- Holds a 25 kg canister under a drone by its eye, and is drawn out to drop it.
- Datum: the middle of the housing's slot; x along the pin.
- Slot: 14 mm wide. The eye in it is 10 mm thick with a 14 mm hole.
- A plain bush on each side of the slot, 10 mm bore, from 7 to 27 mm out. The housing's faces are at ±32.
- A push rod pulls toward +x with a stroke of 25 mm. Its joint has an M5 stud, 8 mm long, and its shoulder meets the pin at x = 33.
- Drawn back, the pin must be clear of the slot.
- Load: 580 N downward from the eye, also while it slides.
- Grit, smoke and water; no grease. 360 a year.

The eye drags along this pin under load, with grit between them, so wear matters more than strength. Shut, in double shear, 580 N is under 4 MPa. Bending is worse, once the tip has left the far bush: with the eye's load at the slot's far side, 14 mm from the near bush, it comes to 8.1 N m and about 85 MPa, a quarter of what even soft 420 yields at. I turn it from 420 stainless, which resists the wet and can be hardened where the eye bears, then grind it to 9.94 mm for the bushes.

It is 50 mm long. Shut, the tip reaches x = -17, 10 mm into the far bush. Drawn back 25 mm, it stands at +8, 1 mm clear of the slot. A longer pin would need more stroke.

The tip tapers by 1.5 mm a side over 3 mm, so it finds the eye and the far bush by itself when the canister hangs a little off. The tail has an M5 thread 10 mm deep for the 8 mm stud. Even with its drill point that hole ends inside the near bush, so the pin is solid across the slot.

The model, in OpenSCAD:

```openscad
// Release pin. It stands on its tail, with z = 0 at the joint's shoulder and the tip up: z here is 33 - x in the housing.

$fn = 96;
eps = 0.01;

LEAD_IN = 0.5; // chamfer of bores and shaft ends
PITCH = 0.8; // M5
RELEASE_D = 10;
RELEASE_TIP = -17;
RELEASE_TAIL = 33;

RELEASE_R = (RELEASE_D - 0.06) / 2;
RELEASE_L = RELEASE_TAIL - RELEASE_TIP;
RELEASE_TAP = 10;
RELEASE_OUTSIDE = [
    [RELEASE_R - 1.5, RELEASE_L],
    [RELEASE_R, RELEASE_L - 3],
    [RELEASE_R, LEAD_IN],
    [RELEASE_R - LEAD_IN, 0]
];

// The room of a blind tapped hole that goes down from z = 0: thread, then core drill and point.
module tapped(m, depth) {
    core = (m - PITCH) / 2;
    end = depth + 3 * PITCH;
    rotate_extrude()
        polygon([
            [0, eps], [m / 2, eps], [m / 2, -depth],
            [core, -depth], [core, -end], [0, -end - 0.6 * core]
        ]);
}

module pin() {
    difference() {
        rotate_extrude()
            polygon(concat([[0, RELEASE_L]], RELEASE_OUTSIDE, [[0, 0]]));
        rotate([180, 0, 0])
            tapped(5, RELEASE_TAP);
    }
}

pin();
```
